We need a piece to join a ball nut to the saddle of a small mill, 2,000 a year. It passes on 1,000 N along the screw in both directions, with peaks of 1,500 N. The screw's axis is 14 mm below the nut's top face.

Heights count from that top face, lengths from the line through two of its four M6 tapped holes, the pair farther from the drive end. The holes are 30 mm apart across the screw, with 11 mm of thread. The flat seat is 40 mm wide and runs from 12 mm on the drive side to 8 mm on the other.

The saddle's clamping slot is 20 mm long, directly over that seat. It starts at 4 mm and its roof is at 26 mm. It must grip at least 15 mm of height on the faces square to the screw, and it then holds the piece upright. The tunnel is 46 mm wide. Oil and chips are everywhere.

Plain C45 is enough, since the piece only clamps and pushes. It is milled from flat bar in two set-ups, and the seat is ground so that it lies flat on the nut.

The block is 20 × 40 × 22 mm. It fills the slot's length, gives it over 17 mm to grip and stays 4 mm below the roof. Cap-screw heads 6 mm high would strike that roof, so they sit in recesses 6.5 mm deep. A 10 mm head reaches exactly to the block's end, so the recesses, 11 mm wide, run out through it.

Under the heads 15.5 mm of steel remains, and an M6 × 25 screw enters the nut by 9.5 mm. The 6.6 mm holes leave the screws clear: friction carries the thrust. Class 12.9 screws at 15 N m clamp with about 25,000 N together, which holds 3,000 N at a friction of 0.12. The upright corners are chamfered 1.5 mm.

The model, in CadQuery:

```python
"""Connecting block. Origin: the middle of the lower edge that faces the drive end."""

import cadquery as cq

NUT_L = 44
NUT_W = 40
EDGE = 0.4
BOLT_DX = 28
BOLT_DY = 30
BLOCK_L, BLOCK_H, BLOCK_CORNER = 20, 22, 1.5
RECESS_W, RECESS_DEPTH = 11, 6.5
CLEARANCE_D = 6.6
BOLT_HOLES = [((NUT_L + i * BOLT_DX) / 2, j * BOLT_DY / 2) for i in (-1, 1) for j in (-1, 1)]
BLOCK_HOLES = [(x - NUT_L + BLOCK_L, y) for x, y in BOLT_HOLES[2:]]

block = (
    cq.Workplane("XY")
    .box(BLOCK_L, NUT_W, BLOCK_H, centered=(False, True, False))
    .edges("|Z")
    .chamfer(BLOCK_CORNER)
    .faces("<Z or >Z")
    .edges()
    .chamfer(EDGE)
)
block = (
    block.copyWorkplane(cq.Workplane("XY", origin=(0, 0, BLOCK_H)))
    .pushPoints([(x, 2 * y) for x, y in BLOCK_HOLES])
    .slot2D(BOLT_DY + RECESS_W, RECESS_W, 90)
    .cutBlind(-RECESS_DEPTH)
    .pushPoints(BLOCK_HOLES)
    .hole(CLEARANCE_D)
)

result = block
```
